Where an arm leaves a drone's body, it passes through a window larger than itself. Rain and dust must not get in around it.

- The arm is a 35 mm square tube with 11 mm corner radii. It doesn't move in the window.
- At its corners the window reaches up to 22.5 mm from the tube's axis.
- The body's outer wall is flat around the window for at least 30 mm to each side, and leans 1.4° from square to the tube. From 24 mm above the tube's axis, the body's rim stands 1.7 mm out from it.
- The part goes on from the tube's free end before the folding joint is fitted, and must stay put under vibration.
- Outdoors, in sun and rain.
- 18,000 a year.

A leaning wall and an oversized window call for something soft, pressed against the face. EPDM stands sun and rain, and is moulded in one piece.

The bore is 33.4 mm square, 1.6 mm under the tube, so that the collar grips by its own stretch, without glue or clamp. A stretch of 4.8% in EPDM of about 4 MPa holds with some 50 N, and a moulded bore that comes out 0.3 mm large still leaves some 40 N. A bore only 0.4 mm under the tube would stretch by 1.2% and hold with only some 13 N, and the same error would take most of it.

Its back is a disc 50 mm across, which covers the window's corners by 2.5 mm, and leans 1.4° with the wall. That lean comes to 1.2 mm across 50 mm. Pressed flat against it, a square back would push back with some 140 N, more than the bore can hold, and the collar would back off along the tube. At the top, a full disc's edge, once on the tube, would overlap the body's rim by some 1.7 to 2.7 mm, and the rim would hold it away from the wall, where rain gets in. So the top, ribs included, is cut flat 22 mm above the tube's axis. The bore, stretched over the tube, lifts the flat by some 0.7 mm, to 22.7 mm, which clears the rim at 24 mm by 1.3 mm. The flat lies between the window's upper corners, so these stay covered. It also shows which way up the collar goes.

The collar is 12.6 mm long at the top and 13.8 mm at the bottom, which gives the bore enough length to stay square on the tube. The front edge slopes in. Thirty-one small ribs stand 1 mm proud around the outside, except on the flat, and stop short of that slope. All of it draws along the tube's axis, from a mould parted at the back face.

CAD program (CadQuery, mm):

```python
"""Socket collar."""

import cadquery as cq

DRAFT = 1
TUBE = 35
TUBE_CORNER = 11
COLLAR_D, COLLAR_L, COLLAR_RIBS = 50, 14, 36  # the flat takes off five of the ribs
COLLAR_TOP = 22  # height of the flat above the tube's axis; -x is up
BACK_Z, BACK_LEAN = 0.85, 0.025  # the back's place on the axis, and its slope: 1.4°, as the body's wall

r = COLLAR_D / 2
collar = (
    cq.Workplane("XZ")
    .polyline([(0, 0), (r, 0), (r - 0.4, COLLAR_L - 3), (r - 2.5, COLLAR_L), (0, COLLAR_L)])
    .close()
    .revolve(360, (0, 0, 0), (0, 1, 0))
)
ribs = (
    cq.Workplane("XY")
    .polarArray(r, 0, 360, COLLAR_RIBS)
    .rect(2, 2.2)
    .extrude(COLLAR_L - 3.5, taper=DRAFT)
)
back = (
    cq.Workplane(cq.Plane((0, 0, BACK_Z), (1, 0, -BACK_LEAN), (BACK_LEAN, 0, 1)))
    .rect(2 * COLLAR_D, 2 * COLLAR_D)
    .extrude(-COLLAR_L)
)
flat = (
    cq.Workplane("YZ", origin=(-COLLAR_TOP, 0, 0))
    .rect(2 * COLLAR_D, 2 * COLLAR_D)
    .extrude(-COLLAR_D)
)
bore = (
    cq.Workplane("XY")
    .rect(TUBE - 1.6, TUBE - 1.6)
    .extrude(COLLAR_L)
    .edges("|Z")
    .fillet(TUBE_CORNER)
)

result = (
    collar.union(ribs)
    .cut(back)  # lies flat on the wall
    .cut(flat)  # clears the body's rim
    .cut(bore)  # grips the tube
)
```
